Travellers push an airport cart by two horn-shaped handles. This is the load-bearing inside of the left one; a soft skin 4 mm thick is moulded over it afterwards. Datum: x outward from the cart's middle, d rearward from the display glass, s up along the upright; mm.
- It is clamped between a rail face at x 183 and a steel plate at x 175, by two M6 screws at (d 32, s 620) and (28, 636).
- Two 5 mm pins in the rail, at (32, 594) and (34, 651), locate it.
- The rail and its cap end at d 53. From there the handle sweeps out to its tip at d 333, s 795, x 232, where the finished grip is 30 across.
- Between s 628 and 676 the rail's rim is cut away from d 47.5 rearward, up to x 187, which leaves room for a fillet at the handle's root.
- Tip loads: 300 N down, 334 behind the pins, or 100 N sideways.
- It must not break without warning.
- 2,000 a year.

The pins are 57 mm apart, so 300 N x 334 mm = 100 N m puts 1.8 kN on each. All of it passes through a tongue only 8 mm thick. Beside the lower screw hole that tongue, 24 mm wide, sees 1.76 kN x 26 mm = 46 N m, about 70 MPa. 100 N sideways bends the 39 x 8 mm neck flatwise, also to about 70 MPa.

A forging in 6061-T6 yields at 240 and bends before it breaks, which a casting may not. It parts along the handle's widest line, with 3 degrees of draft.

Outside the rail the core thickens at once to about 70 x 19 mm, then tapers to about 22 across near the tip. The neck's edges have 12 and 6 mm fillets and its outer face a 4 mm one, since the section changes sharply there. Pin and screw holes are drilled after heat treatment, so they stay true.

CAD program (CadQuery, mm):

```python
"""Left handle core. X is the brief's d and Y its s; the right core is built first and mirrored, so the brief's x is -Z here."""

import math
import cadquery as cq

DRAFT = 3
CLEAR = {6: 6.6}  # clearance holes
BEZEL_X = 183
HANDLE_SEAT = 53
HANDLE_ROWS = [(HANDLE_SEAT + 0.7, 623, 703, 171, 198, 4, 183), (85, 646, 719, 181, 208, 3.6, 194), (120, 673, 740, 191, 219, 3.2, 205), (160, 705, 761, 202, 232, 3, 217),
               (205, 733, 777, 207, 238, 2.6, 222.5), (260, 756, 793, 212, 243, 2.3, 227.5), (300, 770, 803, 215, 246, 2.1, 230.5), (333, 780, 810, 217, 247, 2, 232)]  # d, s0, s1, x0, x1, fullness, widest line
HANDLE_END, GRIP_SKIN, TONGUE_X = 15, 4, 175
NECK_S, NECK_R, ROOT_R = (629, 668), (12, 6), 4  # the neck between tongue and core: its edges, their fillets, and the fillet on its outer face
HANDLE_BOLTS = [(32, 620), (28, 636)]
HANDLE_PINS = [(32, 594), (34, 651)]
PIN_D = 5


def tan(degrees):
    return math.tan(math.radians(degrees))


def section(x, y0, y1, z0, z1, n, mid, slope):
    """The outline across X at x: y0 to y1 wide at height mid, z0 to z1 high. n: 2 an ellipse, 3 full, 6 nearly square. Both halves lean in from mid by slope, the draft."""
    y, half, edges = (y0 + y1) / 2, (y1 - y0) / 2, []
    for high in (z1 - mid, z0 - mid):
        lean = min(slope * abs(high), 0.6 * half)
        turns = [k * math.pi / 400 for k in range(401)]
        rise = [abs(math.sin(t)) ** (2 / n) if 0 < k < 400 else 0 for k, t in enumerate(turns)]
        fine = [cq.Vector(x, y + (half - lean * r) * math.copysign(abs(math.cos(t)) ** (2 / n), math.cos(t)), mid + high * r) for t, r in zip(turns, rise)]
        run = [0]
        for a, b in zip(fine, fine[1:]):
            run.append(run[-1] + (b - a).Length)
        points = [fine[0]]
        for k in range(1, 12):
            s = run[-1] * k / 12
            i = max(j for j, length in enumerate(run) if length <= s)
            points.append(fine[i] + (fine[i + 1] - fine[i]) * ((s - run[i]) / (run[i + 1] - run[i])))
        points.append(fine[-1])
        ways = [cq.Vector(0, -lean, way * high).normalized() * (run[-1] / 12) for way in (1, -1)]
        edges.append(cq.Edge.makeSpline(points, tangents=ways, parameters=[float(k) for k in range(13)], scale=False))
    return cq.Wire.assembleEdges(edges)


def rounded(s, depth):
    """Rows that close the end s over depth with a dome."""
    x, y0, y1, z0, z1, n, mid = s
    y, out = (y0 + y1) / 2, []
    for f in (0.12, 0.2, 0.3, 0.4, 0.5, 0.6, 0.7, 0.8, 0.87, 0.93, 0.97, 0.99, 1):
        out.append((x + depth * (1 - math.sqrt(1 - f * f)), y + (y0 - y) * f, y + (y1 - y) * f, mid + (z0 - mid) * f, mid + (z1 - mid) * f, n, mid))
    return out


def even(rows):
    """Rows at even steps, on curves that pass through the given ones and never overshoot them: a loft through uneven sections bulges."""
    steps = [math.hypot(b[0] - a[0], max(abs(v - u) for u, v in zip(a[1:5], b[1:5]))) for a, b in zip(rows, rows[1:])]
    rates = [[(v - u) / h for u, v in zip(a, b)] for a, b, h in zip(rows, rows[1:], steps)]
    slopes = [rates[0], *([2 * p * q / (p + q) if p * q > 0 else 0 for p, q in zip(a, b)] for a, b in zip(rates, rates[1:])), rates[-1]]
    out, count = [], min(max(round(sum(steps) / 15), 20), 40)
    for i in range(count):
        s, k = i * sum(steps) / (count - 1), 0
        while k < len(steps) - 1 and s > steps[k]:
            s, k = s - steps[k], k + 1
        t, h = s / steps[k], steps[k]
        out.append([(1 + 2 * t) * (1 - t) ** 2 * a + t * (1 - t) ** 2 * h * p + t * t * (3 - 2 * t) * b + t * t * (t - 1) * h * q for a, b, p, q in zip(rows[k], rows[k + 1], slopes[k], slopes[k + 1])])
    return out


def laid(rows, wall, end, past):
    """The rows moved in by wall, run past the open start and closed at the end."""
    def slope(k, i):
        before, after = rows[max(k - 1, 0)], rows[min(k + 1, len(rows) - 1)]
        return (after[i] - before[i]) / (after[0] - before[0])

    inner = [(r[0], *(r[i] + wall * math.hypot(1, slope(k, i)) * (1 if i % 2 else -1) for i in range(1, 5)), *r[5:]) for k, r in enumerate(rows)]
    first = (inner[0][0] - past, *inner[0][1:])
    last = (inner[-1][0] - wall, *inner[-1][1:])
    return even([first, *inner[1:-1], *rounded(last, wall - end)[::-1]])


def handle_body(wall):
    """The smooth room inside the handle's skin."""
    rows = laid(HANDLE_ROWS, wall, HANDLE_END, 0.8)
    near = [(rows[max(k - 1, 0)], rows[min(k + 1, len(rows) - 1)]) for k in range(len(rows))]
    steep = [min(math.hypot(1, max(abs(b[1] - a[1]), abs(b[2] - a[2])) / (b[0] - a[0])), 4) for a, b in near]
    return cq.Workplane(obj=cq.Solid.makeLoft([section(*r, tan(DRAFT) * s) for r, s in zip(rows, steep)]))


def tongue():
    """The drafted tongue with its bolt and pin holes."""
    corners = [(22.5, 586, 6), (41, 586, 6), (41, NECK_S[0], NECK_R[0]), (HANDLE_SEAT + 2, NECK_S[0], 0), (HANDLE_SEAT + 2, NECK_S[1] + NECK_R[1] + 2, 0),
               (HANDLE_SEAT - 0.2, NECK_S[1] + NECK_R[1] + 2, 0), (HANDLE_SEAT - 0.2, NECK_S[1], NECK_R[1]),
               (36, NECK_S[1], 6), (17, 661, 6), (17, 620, 10), (22.5, 609, 10)]  # x, y, radius
    outline = cq.Sketch().polygon([(x, y) for x, y, r in corners + corners[:1]])
    for x, y, r in corners:
        if r:
            outline = outline.reset().vertices(cq.selectors.NearestToPointSelector((x, y, 0))).fillet(r)
    return (
        cq.Workplane("XY", origin=(0, 0, BEZEL_X))
        .placeSketch(outline.reset())
        .extrude(TONGUE_X - BEZEL_X, taper=DRAFT)
        .pushPoints(HANDLE_BOLTS)
        .hole(CLEAR[6])
        .pushPoints(HANDLE_PINS)
        .hole(PIN_D)
    )


def root_fillet():
    """Where the neck's outer face meets the shoulder of the core."""
    face, top = HANDLE_SEAT - 0.1, BEZEL_X + ROOT_R + 0.5
    y0, y1 = NECK_S[0] + 0.6, NECK_S[1] - 0.2
    sides = cq.Workplane("XY", origin=(50, (y0 + y1) / 2, BEZEL_X - 1)).rect(40, y1 - y0).extrude(top + 1 - (BEZEL_X - 1), taper=5)
    return (
        cq.Workplane("XZ", origin=(0, NECK_S[0], 0))
        .polyline([(face - ROOT_R - 1, BEZEL_X - 1), (face - ROOT_R - 1, BEZEL_X), (face, BEZEL_X), (face + (top - BEZEL_X) * tan(DRAFT), top), (face + 2, top), (face + 2, BEZEL_X - 1)])
        .close()
        .extrude(NECK_S[0] - NECK_S[1])
        .edges(cq.selectors.NearestToPointSelector((face, sum(NECK_S) / 2, BEZEL_X)))
        .fillet(ROOT_R)
        .intersect(sides)
    )


def make_right_handle_core():
    # the shoulder leans back by the draft above and below BEZEL_X
    reach = 20
    lean = HANDLE_SEAT + reach * tan(DRAFT)
    seat = (
        cq.Workplane("XZ")
        .polyline([(HANDLE_SEAT, BEZEL_X), (lean, BEZEL_X + reach), (0, BEZEL_X + reach), (0, BEZEL_X - reach), (lean, BEZEL_X - reach)])
        .close()
        .extrude(-800)
    )
    return handle_body(GRIP_SKIN).cut(seat).union(tongue()).union(root_fillet())


result = make_right_handle_core().mirror("XY")
```
